The first bone of a robotic index finger sits between two flexible strips that act as hinges. Their axes are 41.5 mm apart. Pupils must fit the strips without tools, and they must stay in.

Lower strip: 12 wide, web 2 thick, round end 5 across, centred 6 from the axis. You lean 14° forward of it at rest. Upper strip: 11.5 wide, web 1.5, round end 4.6, centred 5.5 from the axis; it leans 9° forward of you.

The lower joint bends 70° toward the pad and the upper 60°, each stopped by faces that meet just beyond. The palm's face slopes 44° from the hinge's cross plane, the next bone's 33°.

A doubled 0.5 mm nylon line runs through on the pad side, about 5 mm from the axes. Its two strands together pull 12.5 N when the servo stalls with its arm square to the line. The next finger is 22.5 mm away. 4,000 a year.

Both strips push in from the side, so each end has a blind keyhole groove across it. Its radius is 0.1 mm under the strip's, for grip, and a 0.3 mm barb at the open side lets the web snap in and stay.

The stops follow from the neighbours. With 1° to spare, 71 - 44 gives a 27° bevel at the palm, and 61 - 33 gives 28° at the top.

The line runs in a cored channel in the pad and leaves through a 2 mm slot over a saddle of 1.6 mm radius. It bears only there, however far the joint bends, so no sharp edge saws at it.

The bone is just under 18 mm wide, which leaves over 4 mm to the next finger. It is moulded in ABS. A flat core behind each groove, centred on it, thins the solid middle. Cores have about half a degree of draft, and the mould has two slides.

The model, in CadQuery:

```python
"""Index base."""

import math
import cadquery as cq

LARGE = dict(width=12, web=2, bulb=5, reach=6, gap=3, below=44, above=27)  # below, above: the bevels that meet when it is shut
SMALL = dict(width=11.5, web=1.5, bulb=4.6, reach=5.5, gap=2.6, below=28, above=33)
SQUEEZE = 0.1
LEAD_IN, EDGE, KNEE, GAP_HALF = 0.4, 0.6, 3, 18  # chamfers, rim radius, radius at the foot of a bevel, half the width of a joint's cut
NECK, END_PLAY, BARB = 0.45, 0.2, 0.3  # room beside a hinge's web, room at its ends, and the barb that it snaps behind
LINE_SLOT = 2
SLOT_GAP = 1.6
SADDLE_R = 1.6
CEILING = 3.8
SADDLE_OFF = 4.9
CORE_DRAFT, BLADE_T, CHANNEL_BACK, LIP = 0.6, 1.8, 2.8, 1.1
FINGER_CORE = (12.6, 7.8, 11.6, 7.5)
LENGTH, LOWER, UPPER = 41.5, 14, 9
FINGER_ROWS = [(-0.1, 17.4, 5.9, 9.2), (0.5, 18.2, 6.3, 10), (1.1, 16.1, 5.4, 9.4)]
ROUND = 0.26

# The joints at the ends of the segment: place, hinge, the side of the joint that it lies on, the side to which its groove opens
JOINTS = [
    (cq.Location((0, 0, 0), (1, 0, 0), -LOWER), LARGE, 1, -1),
    (cq.Location((0, 0, LENGTH), (1, 0, 0), UPPER), SMALL, -1, 1),
]


def tan(degrees):
    return math.tan(math.radians(degrees))


def eased(rows):
    """Rows on a smooth curve that starts and ends on the first and last row and is led by the middle one."""
    first, _, last = rows
    return [first, [(a + 4 * b + c) / 6 for a, b, c in zip(*rows)], last]


def rounded(corners, reach):
    """The poles of a closed line that rounds each corner over its reach."""
    poles = []
    for a, b, c in zip(corners[-1:] + corners[:-1], corners, corners[1:] + corners[:1]):
        back = (a - b).normalized() * min(reach, (a - b).Length * 0.42)
        on = (c - b).normalized() * min(reach, (c - b).Length * 0.42)
        poles += [b + back, b + back * 0.45, b + on * 0.45, b + on]
    return poles


def smooth_loop(poles):
    """The closed, even cubic B-spline of the poles, drawn through its knots."""
    knots = [(a + b * 4 + c) * (1 / 6) for a, b, c in zip(poles, poles[1:] + poles[:1], poles[2:] + poles[:2])]
    tangents = [(poles[2] - poles[0]) * 0.5, (poles[1] - poles[-1]) * 0.5]
    parameters = [float(i) for i in range(len(knots) + 1)]
    edge = cq.Edge.makeSpline(knots, tangents=tangents, periodic=True, parameters=parameters, scale=False)
    return cq.Wire.assembleEdges([edge])


def limb(rows, length):
    """A segment's skin: crowned at the back, flat at the sides, round at the pad."""
    sections = []
    for share, width, back, pad in eased(rows):
        deep, z = back + pad, share * length
        side = [(0.49 * width, back - 0.06 * deep), (0.505 * width, back - 0.68 * deep), (0.25 * width, 0.04 * deep - pad)]
        corners = [cq.Vector(x, y, z) for x, y in [(0, back), *((-x, y) for x, y in side), (0, -pad), *side[::-1]]]
        sections.append(smooth_loop(rounded(corners, width * ROUND)))
    return cq.Workplane(obj=cq.Solid.makeLoft(sections))


def joint_gap(hinge, way):
    """What a joint takes off the piece above it (way 1) or below it (-1): a flat behind the hinge, a bevel before it."""
    flat, bevel = hinge["gap"] / 2, tan(hinge["above" if way > 0 else "below"])
    outline = [(16, -14), (16, flat), (-flat / bevel, flat), (-26, 26 * bevel), (-26, -14)]
    return (
        cq.Workplane("YZ")
        .polyline([(y, way * z) for y, z in outline])
        .close()
        .extrude(GAP_HALF, both=True)
        .edges(cq.selectors.NearestToPointSelector((0, 0, 0)))
        .fillet(KNEE)
        .val()
    )


def at(place, y, z):
    return cq.Vector(*(place * cq.Location((0, y, z))).toTuple()[0])


def bulb_at(place, hinge, way, _):
    return at(place, 0, way * hinge["reach"])


def seat(joint):
    """The blind round seat for one end of a hinge, a little tight at its bottom and flared at its open side."""
    _, hinge, _, side = joint
    r, half = hinge["bulb"] / 2 - SQUEEZE, hinge["width"] / 2
    outline = [
        (-half, 0),
        (GAP_HALF, 0),
        (GAP_HALF, r + LEAD_IN + 0.3),
        (half + 2, r + LEAD_IN + 0.1),
        (half + 0.6, r + (2 * half + 0.6) * tan(CORE_DRAFT)),
        (-half, r),
    ]
    return (
        cq.Workplane("XY", origin=bulb_at(*joint).toTuple())
        .polyline([(side * x, y) for x, y in outline])
        .close()
        .revolve(360, (0, 0, 0), (1, 0, 0))
    )


def neck(joint):
    """The slot for a hinge's web. In the wall at the open side it is set back, and leaves a barb that the web bends round and snaps behind."""
    place, hinge, way, side = joint
    half, web, bulb = hinge["width"] / 2 + END_PLAY, hinge["web"] / 2, bulb_at(*joint)

    def point(y, z):
        p = at(place, y, way * z)
        return p.y, p.z

    back = max(point(web + NECK, hinge["reach"] - hinge["bulb"] / 2)[0], bulb.y + BLADE_T / 2 + 0.2)

    def slot(start, run, pad):
        outline = [point(-pad, 0), (back, at(place, 0, 0).z), (back, bulb.z), point(-pad, hinge["reach"] - 0.5)]
        return cq.Workplane("YZ", origin=(start, 0, 0)).polyline(outline).close().extrude(run)

    return slot(-half, 2 * half, web + NECK).union(slot(0, side * GAP_HALF, web - BARB))


def blade(joint):
    """The flat cored room behind the seat at one end of a segment. It is centred on the seat and as wide as the hinge"""
    place, hinge, way, _ = joint
    bulb, wide = bulb_at(*joint), hinge["width"] + 2 * END_PLAY
    middle, deep = hinge["reach"] + hinge["bulb"] / 2, LENGTH / 2 - 0.8

    def thick(z):
        return BLADE_T + 2 * (hinge["reach"] - z) * tan(CORE_DRAFT)

    return (
        cq.Workplane("XY", origin=(0, bulb.y, at(place, 0, 0).z))
        .rect(wide, thick(0))
        .workplane(offset=way * middle)
        .rect(wide, thick(middle))
        .workplane(offset=way * (deep - middle))
        .rect(wide - 0.6, thick(deep))
        .loft(ruled=True)
    )


def channel():
    """The cored room in the pad of a segment, through which the line runs"""
    wide, pad, top_wide, top_pad = FINGER_CORE
    back = max(CHANNEL_BACK, LARGE["bulb"] / 2 + LIP - bulb_at(*JOINTS[0]).y)
    shape = [(0.85, 0), (-0.85, 0), (-1, 0.2), (-0.7, 0.7), (-0.2, 1), (0.2, 1), (0.7, 0.7), (1, 0.2)]
    sections = [
        cq.Wire.makePolygon([cq.Vector(x * w / 2, -near - y * (far - near), z) for x, y in shape], close=True)
        for z, w, near, far in ((-1, wide, back, pad), (LENGTH - 3.6, top_wide, back + 0.35, top_pad))
    ]
    ceiling = joint_gap(SMALL, -1).moved(cq.Location((0, 0, -CEILING)) * JOINTS[1][0])
    return cq.Workplane(obj=cq.Solid.makeLoft(sections, True)).cut(ceiling)


def saddle():
    """The middle (y, z) of the saddle under a segment's upper bevel, and the bevel's slope."""
    y, slope = -SADDLE_OFF - SADDLE_R, SMALL["below"] + UPPER
    return y, LENGTH + y * tan(slope) - (SADDLE_R - 0.1) / math.cos(math.radians(slope)), slope


def line_slot():
    """The line bears only on the saddle, however far the joint is bent."""
    y, z, slope = saddle()
    back, crest = y + SADDLE_R + SLOT_GAP, y - SADDLE_R * math.sin(math.radians(slope))
    return (
        cq.Workplane("YZ")
        .polyline([(back, z - 4), (back, z + 8), (crest, z + 8), (crest, z), (y + 0.3, z), (y + 0.3, z - 4)])
        .close()
        .extrude(LINE_SLOT / 2, both=True)
        .cut(cq.Workplane("YZ").center(y, z).circle(SADDLE_R).extrude(LINE_SLOT, both=True))
        .edges("|Z")
        .edges(">Y")
        .fillet(0.4 * LINE_SLOT)
    )


def segment():
    part = limb(FINGER_ROWS, LENGTH)
    for place, hinge, way, _ in JOINTS:
        part = part.cut(joint_gap(hinge, way).moved(place))
    skin = part.faces().sort(lambda f: f.Area())[-1]
    part = skin.edges().filter(lambda e: e.BoundingBox().zlen < LENGTH / 2).fillet(EDGE)
    for joint in JOINTS:
        part = part.cut(seat(joint)).cut(neck(joint)).cut(blade(joint))
    return part.cut(channel()).cut(line_slot())


result = segment()
```
